- The foot at each end of a drone's landing skids, and the only part meant to touch the ground.
- Skid: straight tube, 16 mm outside, open at the end.
- The skid's axis must be 12.5 mm above the floor.
- At mid-length the skid has a fitting of 9.8 mm radius, which should stay off the floor while the aircraft stands; the skid sags 1.8 mm there at full weight.
- Load: 37 N standing, 55 N in a hard landing, on concrete, gravel or a studio floor, without marks or sliding.
- Must not come off in flight, yet a worn one is changed by hand.
- 8,000 a year.

Grip, a soft landing and a fit without fasteners all point to rubber, so this is a pressed cap of natural rubber.

The socket is 15.5 mm wide for the 16 mm tube, so the cap is stretched on and holds itself. It is 22 mm deep, which resists being levered off, and a 4 mm end wall closes the tube.

The outside swells from 21 mm at the mouth to 25 mm at a crest 16 mm along. That crest is the contact: its 12.5 mm radius sets the skid's height and leaves 2.7 mm under the middle fitting, of which standing sag uses 1.8. The rubber there is 4.75 mm thick and squashes too: at 37 N by an estimated 0.5 to 0.7 mm in a 60 Shore A grade, which leaves only 0.2 to 0.4 mm. A softer grade could let the fitting touch, so the cap is to be ordered in 60 Shore A and the gap measured at full weight. A hard landing takes more than the rest: at 55 N the sag alone is 2.7 mm, and with the squash the fitting touches the floor.

The mould parts at the crest, the widest point, so both halves draw freely. The outer end is rounded so that it slides over stones. Whether the black rubber marks a pale studio floor is to be tested.

CAD program (FreeCAD, mm):

```python
"""Skid cap."""

import FreeCAD as App
import Part
from FreeCAD import Vector

SKID_D = 16
FOOT_R = 12.5
FOOT_L = 26
FOOT_DEEP = 22
GRIP = 0.5


def spun(profile):
    """A solid of revolution about z from corners (r, z) or (r, z, radius)."""
    points = [Vector(c[0], 0, c[1]) for c in profile]
    face = Part.Face(Part.makePolygon(points + points[:1]))
    solid = face.revolve(Vector(0, 0, 0), Vector(0, 0, 1), 360)
    for r, z, radius in (c for c in profile if len(c) == 3):
        rim = [
            e for e in solid.Edges
            if isinstance(e.Curve, Part.Circle)
            and abs(e.Curve.Radius - r) < 1e-4
            and abs(e.Curve.Center.z - z) < 1e-4
        ]
        solid = solid.makeFillet(radius, rim)
    return solid


FOOT_CREST = 16

result = spun([
    ((SKID_D - GRIP) / 2, 0),
    (FOOT_R - 2, 0),
    (FOOT_R, FOOT_CREST),
    (FOOT_R - 0.3, FOOT_L, 6),
    (0, FOOT_L),
    (0, FOOT_DEEP),
    ((SKID_D - GRIP) / 2, FOOT_DEEP),
])
Part.show(result)
```
